- Upright cross wall of a driverless reach truck, between the rear axle bay and the open well where the mast runs. 30 a year.
- Datum: centreline and floor; y to the left, z up.
- Side walls: inner faces at y ±510. Skirt at z 88, deck underside at z 602.
- Two 10 mm ribs meet its rear face at y ±100, z 480 to 602, with the rear wheels' push, 11 kN at peak.
- A 60 mm cylinder passes at y 0, z 410; its pipe reaches 44 mm from the axis. It is fitted from the front, with a valve that reaches 51 mm.
- An axle pin with a 96 mm head is fitted through it at y 0, z 254.
- Rubber buffers with M8 studs sit in front at y ±434, z 210, and take 3.75 kN each.
- An encoder needs M5 threads at y 192 and 268, z 300; its lead takes a 20 mm grommet at y 230, z 410.
- A 50 x 26 mm hose entry sits at y −477, z 314.5.

The wall stiffens the chassis across the well and stops the mast, and most of its neighbours need a hole. A flat S355 plate, 1020 x 514 mm, does both. It is laser cut, tapped, welded in along its sides and top edge, and painted.

I make it 8 mm thick. An M8 buffer stud then gets six turns of thread in the plate itself, with no welded nut.

The cylinder and the axle pin each get a 110 mm hole. That leaves 4 mm round the cylinder's valve as it goes in, 11 mm round its pipe and 7 mm round the pin's head. The holes are 156 mm apart, so 46 mm of plate remains between them. The ribs meet the wall to either side of these holes, so their push goes into unbroken plate.

The hose entry has 10 mm corners to suit its seal. The M5 threads are cut straight into the plate as well.

CAD program (build123d, mm):

```python
"""Well wall."""

from build123d import *

WELL = 510  # half the width of the well between the legs
SKIRT_Z = 88
DECK_Z = 610
WALL = 8
BODY_TOP = DECK_Z - WALL
REACH_SLOT, REACH_SLOT_SIZE = (200, -477), (26, 50)  # x and y of the deck's slot for the lines to the mast, and its size; their entry in this wall has the same y and size
DECK_EYE = 20
WHEEL_R = 254
RAIL_D = 174
RAIL_STEP = 66  # from the back of a channel to the plate whose rollers run in it
TRACK_Z = 210
CHEEK_T = 20
CHEEK_Y = WELL - RAIL_STEP  # outer face
RAM_Z = 410
ENERGY_CHAIN = (54, 35)
CHAIN_LOW_Z = TRACK_Z + RAIL_D / 2 + ENERGY_CHAIN[1] / 2
REACH_WIRE = (230, 300)  # y and z of the draw wire
WIRE_SCREWS = (-38, 38)
CUT = Mode.SUBTRACT


def contour(*corners, mode=Mode.ADD):
    """A polygon in the current sketch; a third number rounds that corner."""
    face = Face(Wire.make_polygon([corner[:2] for corner in corners]))
    for x, y, *radius in corners:
        if radius:
            face = face.fillet_2d(radius[0], [face.vertices().sort_by_distance((x, y, 0))[0]])
    add(face, mode=mode)


def symmetric(*half):
    """Corners on the right of the middle line, and their mirror image."""
    return [*half, *[(-x, *rest) for x, *rest in reversed(half)]]


def windows(width, height, radius, middles):
    with Locations(*middles):
        RectangleRounded(width, height, radius, mode=CUT)


def holes(diameter, middles):
    with Locations(*middles):
        Circle(diameter / 2, mode=CUT)


with BuildPart() as wall:
    with BuildSketch(Plane.YZ):
        contour(*symmetric((WELL, SKIRT_Z), (WELL, BODY_TOP)))
        holes(110, [(0, RAM_Z), (0, WHEEL_R)])  # reach cylinder; way in for the axle pin
        holes(8, [(side * (CHEEK_Y - CHEEK_T / 2), TRACK_Z) for side in (-1, 1)])
        holes(5, [(REACH_WIRE[0] + y, REACH_WIRE[1]) for y in WIRE_SCREWS])
        holes(DECK_EYE, [(REACH_WIRE[0], RAM_Z)])
        windows(*reversed(REACH_SLOT_SIZE), 10, [(REACH_SLOT[1], CHAIN_LOW_Z)])
    extrude(amount=-WALL)

result = wall.part
```
